Two of these form the long sides and roof of a floor-standing control cabinet, 370 wide, 1190 long and 970 high, for a dusty packing hall; 600 are needed a year. Measured from mid-length, mid-width and the floor plate's top, each side is held by M8 screws 213 out, at mid-length and 573 either way, and carries two doors of 515 x 860, centred 470 up, with latch edges 38 from mid-length and M4 hinge screws 524 from it, 11 above and below heights of 170 and 770. End walls 366 wide close both ends, and the cabinet is lowered over a fixed pedestal whose head, 216 wide and 364 long, is centred on it; the arm's load stays in that pedestal. A rubber skirt, hung from the arm's mounting plate on that head, covers the hole that the roof needs there.

Since the pedestal carries the arm, 2 mm DC01 is enough, laser cut and bent. A single U, 970 deep and only 370 wide, would close round the press brake's tool. I split it along the roof's middle and weld the seam. Each half is symmetrical about mid-length, so the same piece turned round makes the other side.

Each side has two openings of 438 x 800 with 14 mm corners. They leave 97 mm at the ends for the hinges and 120 mm between them for both doors' latches.

The foot is bent outward, so its three screws are driven from outside after the cabinet is lowered. The roof is bent inward. Its notch, 380 long and 114 deep from the seam, makes a 228 x 380 hole with the other half. That clears the pedestal's head by 6 mm at the sides and 8 mm at the ends.

CAD program (CadQuery, mm):

```python
"""Cabinet half."""

import cadquery as cq

CLEAR = {4: 4.5, 8: 9}
FRAME_FOOT, FRAME_TUBE, FLOOR_T = 20, (50, 100, 4), 10  # clear of the floor, box tube, floor plate
FLOOR = FRAME_FOOT + FRAME_TUBE[1] + FLOOR_T
TOP, HALF = 1100, 185  # cabinet: height of its top, half its width
SEAM = -545
REAR = 645
SHEET, BEND_R = 2, 4
BEND_OUT = SHEET + BEND_R
FOOT_FLANGE, FOOT_SCREW_X = 39, 213
CABINET_SCREWS = (-573, 0, 573)
ROOF_HOLE = (228, 380)  # under the skirt
DOOR_W, DOOR_H, DOOR_CORNER, DOOR_GAP, DOOR_Z = 515, 860, 16, 76, 600
DOOR_HINGES = (-300, 300)
DOOR_OPENING = (55, 22, 30)  # inside the door's hinge edge, latch edge and ends
HINGE_POST, HINGE_SCREW = 29, 11


def make_cabinet_half():
    """One side and half the roof; x along the cabinet from its middle, y up from the hall's floor, which is 130 below the floor plate's top,
    z outward from the side's inner face, which is 183 from mid-width."""
    half = (REAR - SEAM) / 2
    middle = SHEET - HALF

    # foot flange, side and roof
    body = (
        cq.Workplane("YZ")
        .moveTo(FLOOR, BEND_OUT + FOOT_FLANGE)
        .lineTo(FLOOR, BEND_OUT)
        .tangentArcPoint((FLOOR + BEND_OUT, 0), relative=False)
        .lineTo(TOP - BEND_OUT, 0)
        .tangentArcPoint((TOP - SHEET, -BEND_R), relative=False)
        .lineTo(TOP - SHEET, middle)
        .lineTo(TOP, middle)
        .lineTo(TOP, -BEND_R)
        .tangentArcPoint((TOP - BEND_OUT, SHEET), relative=False)
        .lineTo(FLOOR + BEND_OUT, SHEET)
        .tangentArcPoint((FLOOR + SHEET, BEND_OUT), relative=False)
        .lineTo(FLOOR + SHEET, BEND_OUT + FOOT_FLANGE)
        .close()
        .extrude(half, both=True)
    )

    # door openings
    hinge, latch = DOOR_GAP / 2 + DOOR_W, DOOR_GAP / 2
    y0, y1 = latch + DOOR_OPENING[1], hinge - DOOR_OPENING[0]
    openings = (
        cq.Workplane("XY")
        .pushPoints([(end * (y0 + y1) / 2, DOOR_Z) for end in (-1, 1)])
        .rect(y1 - y0, DOOR_H - 2 * DOOR_OPENING[2])
        .extrude(SHEET)
        .edges("|Z")
        .fillet(DOOR_CORNER - SHEET)
    )

    hinges = [
        (end * (hinge - HINGE_POST), DOOR_Z + z + k * HINGE_SCREW)
        for end in (-1, 1)
        for z in DOOR_HINGES
        for k in (-1, 1)
    ]
    hinge_holes = cq.Workplane("XY").pushPoints(hinges).circle(CLEAR[4] / 2).extrude(SHEET)

    foot_holes = (
        cq.Workplane("XZ", origin=(0, FLOOR, 0))
        .pushPoints([(x, middle + FOOT_SCREW_X) for x in CABINET_SCREWS])
        .circle(CLEAR[8] / 2)
        .extrude(-SHEET)
    )

    notch = (
        cq.Workplane("XZ", origin=(0, TOP, middle))
        .rect(ROOF_HOLE[1], ROOF_HOLE[0])
        .extrude(SHEET)
        .edges("|Y")
        .fillet(6)
    )

    return body.cut(openings).cut(hinge_holes).cut(foot_holes).cut(notch)


result = make_cabinet_half()
```
